Each end of a travelling bridge, 210 N of weight with 460 N of belt pull, runs on one of these, 920 mm long between two pulley housings. Heights are from the pulley axis: a 20 mm rail, 878 mm long with M5 screws every 60 mm, sits at -13 under a 45 mm wide saddle that leaves upwards; a 20 mm belt returns between -21.3 and -25; three posts 344 mm apart hold either side by M5 screws 28 mm apart at -22 and +17, with ledges at -30. Each housing takes M5 screws at -18, 45 mm apart, and 3 mm dowels at +17, 53.5 mm apart, while sensors with M3 screws 11 mm apart sit at +17, at -385, -290 and +385 mm along; 240 a year.

Rail, belt and saddle run the whole length, so the shape is an extrusion in 6063-T6, 60 mm wide and 56 high. The 47 mm slot leaves the saddle 1 mm on each side. A 30 x 6.5 mm tunnel takes the returning belt with at least 1.3 mm above and below.

Extruded faces are not straight enough for a rail, so I mill a groove 20.05 mm wide and 2 mm deep that holds it straight. Between groove and tunnel 7 mm of metal remains, all of it thread for the rail screws.

The side walls thicken to 6.5 mm at the top, which gives the upper post and sensor screws their thread. Both sides are drilled alike in jigs, so one part serves left and right. Each side also has two shallow grooves. The aluminium is left bare.

CAD program (CadQuery, mm):

```python
"""Y profile. Tapped alike on both sides, so that it serves left and right."""

import cadquery as cq

BOTH = (-1, 1)
PITCH = {3: 0.5, 4: 0.7, 5: 0.8, 6: 1, 8: 1.25, 16: 2}
PROFILE_W, PROFILE_BOTTOM, PROFILE_TOP, PROFILE_WALL = 60, -30, 26, 3
RAIL_SEAT, LIP_IN, LIP_UNDER = -13, 23.5, 12
RAIL_GROOVE, RAIL_SHOULDER = 20.05, 2  # milled seat that holds a rail straight
LOW_ROW, HIGH_ROW = -22, 17  # rows of tapped holes in the sides
END_SCREW, END_DOWEL, DOWEL_HOLE = (22.5, -18), (26.75, 17), 2.97
TUNNEL = [(-15, -26.5), (15, -26.5), (15, -20), (-15, -20)]  # for the returning belt
STRIP_W, STRIP_T = 4, 1
SIDE_GROOVES, GROOVE_W, GROOVE_DEEP = (-18, 20.2), 3.6, 2
SADDLE_L = {"X": 230, "Y": 190}
BUFFER_H = 10
RAIL_PITCH = 60
Y_PROFILE_L, Y_RAIL_L = 920, 878
Y_TRAVEL = Y_PROFILE_L - SADDLE_L["Y"] - 2 * BUFFER_H  # from buffer to buffer
POST_PITCH = 344
POST_HOLES = 28
SENSOR_HOLES = 11
FLAG_L = 170
Y_OVERRUN = 55
Y_LIMIT = (Y_TRAVEL + FLAG_L) / 2 - Y_OVERRUN
Y_SENSORS = [-Y_LIMIT, -290, Y_LIMIT]  # limit, home, limit


def holes(body, plane, origin, points, way, d, depth):
    """Blind holes from a plane, along its normal (way 1) or against it (way -1)."""
    tools = cq.Workplane(plane, origin=origin).pushPoints(points).circle(d / 2).extrude(way * depth)
    return body.cut(tools)


def taps(body, plane, origin, points, way, m, depth):
    """Blind threads, drilled three pitches deeper."""
    pitch = PITCH[m]
    body = holes(body, plane, origin, points, way, m, depth)
    return holes(body, plane, origin, points, way, m - pitch, depth + 3 * pitch)


def rail_holes(length):
    count = int((length - 14) // RAIL_PITCH) + 1
    return [((k - (count - 1) / 2) * RAIL_PITCH, 0) for k in range(count)]


def sensor_holes(places):
    return [x + s * SENSOR_HOLES / 2 for x in places for s in BOTH]


def module_section():
    """Extrusion with two grooves in each side."""
    out, wall = PROFILE_W / 2, PROFILE_W / 2 - PROFILE_WALL
    grooves = [p for z in SIDE_GROOVES for p in [(out, z), (out - GROOVE_DEEP, z + 0.5), (out - GROOVE_DEEP, z + GROOVE_W - 0.5), (out, z + GROOVE_W)]]
    half = [(out, PROFILE_BOTTOM), *grooves, (out, PROFILE_TOP), (LIP_IN + STRIP_W, PROFILE_TOP), (LIP_IN + STRIP_W, PROFILE_TOP - STRIP_T),
            (LIP_IN, PROFILE_TOP - STRIP_T), (LIP_IN, LIP_UNDER), (wall, LIP_UNDER - 3), (wall, RAIL_SEAT + RAIL_SHOULDER)]
    return half + [(-y, z) for y, z in reversed(half)]


def module_profile(length, rail_length):
    body = (
        cq.Workplane("YZ", origin=(-length / 2, 0, 0))
        .polyline(module_section()).close()
        .polyline(TUNNEL).close()
        .extrude(length)
    )
    seat = (0, 0, RAIL_SEAT)
    body = body.cut(cq.Workplane("XY", origin=seat).rect(length, RAIL_GROOVE).extrude(RAIL_SHOULDER))
    body = holes(body, "XY", seat, rail_holes(rail_length), -1, 5, 8)
    for end in BOTH:
        origin = (end * length / 2, 0, 0)
        body = taps(body, "YZ", origin, [(s * END_SCREW[0], END_SCREW[1]) for s in BOTH], -end, 5, 12)
        body = holes(body, "YZ", origin, [(s * END_DOWEL[0], END_DOWEL[1]) for s in BOTH], -end, DOWEL_HOLE, 8)
    return body


part = module_profile(Y_PROFILE_L, Y_RAIL_L)
xs = [k * POST_PITCH + s * POST_HOLES / 2 for k in (-1, 0, 1) for s in BOTH]
for side in BOTH:
    origin = (0, side * PROFILE_W / 2, 0)
    part = taps(part, "XZ", origin, [(x, LOW_ROW) for x in xs], side, 5, 10)
    part = holes(part, "XZ", origin, [(x, HIGH_ROW) for x in xs], side, 5, 8)
    part = holes(part, "XZ", origin, [(x, HIGH_ROW) for x in sensor_holes(Y_SENSORS)], side, 3, 8)

result = part
```
